- Joins an upright air duct to the deck of a machine. The duct carries a fan head and must come off with it; together they weigh 8.5 kg.
- Duct: tube, 184 mm outside, 1.5 mm wall, standing on this part.
- Deck: 3 mm thick, with a 144 mm opening on the same axis. Four M6 x 10 screws come up through it on a 164 mm circle, at 45 degrees to the machine's centre line. They can be reached only from below.
- Hoses, cables and the fan's air pass through the opening, which must not be narrowed.
- Load: a 120 N shove on the head, 317 mm above the deck.
- Peroxide vapour outside and in.
- One per machine, 100 a year.

With the screws driven from below, the threads have to be in this part. That sets its thickness: 6 mm gives an M6 thread one diameter of engagement, and the screws reach right through it.

The tube needs only a narrow seat, so the ring is 184 mm outside and 164 mm inside. The screws lie on that inner edge, so an 18 mm round lug surrounds each one, blended in with 5 mm fillets. The lugs leave 146 mm clear, just outside the deck's opening.

A 120 N shove makes 38 N m. Tipping about the far rim, the two screws opposite carry about 130 N each, which bends a lug to some 15 MPa at its hole.

I cut it from 304 plate by laser, so that it welds to the stainless duct, and tap the four holes.

CAD program (FreeCAD, mm):

```python
"""Neck foot. With its four screws out, and the hoses and the head's plug off, neck and head lift out of the top cover as one."""

import math

import FreeCAD as App
import Part
from FreeCAD import Vector

NECK_D = 184
NECK_FLANGE = 6
NECK_PCD = 164
NECK_LUG = 18
FILLET = 5


def polar(radius, angle, z=0):
    a = math.radians(angle)
    return Vector(radius * math.cos(a), radius * math.sin(a), z)


DIAGONALS = (45, 135, 225, 315)
NECK_SCREWS = [polar(NECK_PCD / 2, a, -1) for a in DIAGONALS]  # all four are open to a key from below

# The opening: a circle with the four lugs standing into it, their corners filleted
inner = NECK_PCD / 2
lug = NECK_LUG / 2
reach = inner - FILLET  # from the axis to the fillets' centres
swing = math.degrees(math.acos((inner**2 + reach**2 - (lug + FILLET)**2) / (2 * inner * reach)))


def fillet_points(angle, side):
    """Where a fillet beside the lug at this angle meets the circle, its middle, and where it meets the lug."""
    lug_centre = polar(inner, angle)
    centre = polar(reach, angle + side * swing)
    on_circle = polar(inner, angle + side * swing)
    on_lug = lug_centre + (centre - lug_centre) * (lug / (lug + FILLET))
    towards_corner = (on_circle - centre) + (on_lug - centre)
    towards_corner.normalize()
    return on_circle, centre + towards_corner * FILLET, on_lug


edges = []
for a in DIAGONALS:
    start, start_middle, lug_start = fillet_points(a, -1)
    end, end_middle, lug_end = fillet_points(a, 1)
    edges += [
        Part.Arc(start, start_middle, lug_start).toShape(),
        Part.Arc(lug_start, polar(inner - lug, a), lug_end).toShape(),
        Part.Arc(lug_end, end_middle, end).toShape(),
        Part.Arc(end, polar(inner, a + 45), polar(inner, a + 90 - swing)).toShape(),
    ]
opening = Part.Face(Part.Wire(edges)).extrude(Vector(0, 0, NECK_FLANGE))

foot = Part.makeCylinder(NECK_D / 2, NECK_FLANGE).cut(opening)
for place in NECK_SCREWS:
    foot = foot.cut(Part.makeCylinder(6 / 2, NECK_FLANGE + 2, place))

result = foot
Part.show(result)
```
